A robot joint's 10 mm drive shaft stands 8.1 mm out of the bar that it turns, and an M4 screw in its end clamps everything on it. Three rings, 14 mm across and 4.8 mm thick together, lie against the bar; two of this part follow; then comes a 26 mm cap with a 10 mm spigot that reaches 2 mm back toward the shaft. The cap must press on the stack and never on the shaft's end. With two joints in a robot, eight are needed a year.

What matters here is thickness. The stack, less the cap's 2 mm spigot, must be longer than the 8.1 mm of shaft: 4.8 + 2t - 2 > 8.1, so t must exceed 2.65 mm. At 3 mm the spigot stops 0.7 mm short of the shaft, and the screw's whole pull goes into the clamped pieces.

The outside is 26 mm, the same as the cap, so the stack ends in one smooth cylinder. The 10.1 mm bore of the inner disc slides on the shaft. The shaft reaches only 0.3 mm into the outer disc, no more than the chamfer on its end, so there the bore takes the cap's spigot instead: the screw's countersunk head centres the cap, and the spigot centres the disc.

The load is plain compression with no sliding, so aluminium 6061 is enough. It is turned from bar and parted off. Both outer edges and one end of the bore have a 0.3 mm chamfer.

CAD program (CadQuery, mm):

```python
"""End disc."""

import cadquery as cq

LEAD_IN = 0.3
DISC_D = 26
DISC_T = 3
STACK_BORE = 10.1

result = (
    cq.Workplane("XY")
    .circle(DISC_D / 2)
    .extrude(DISC_T)
    .edges("%CIRCLE")
    .chamfer(LEAD_IN)
    .faces(">Z")
    .workplane()
    .hole(STACK_BORE)
    .faces(">Z")
    .edges(cq.selectors.RadiusNthSelector(0))
    .chamfer(LEAD_IN)
)
```
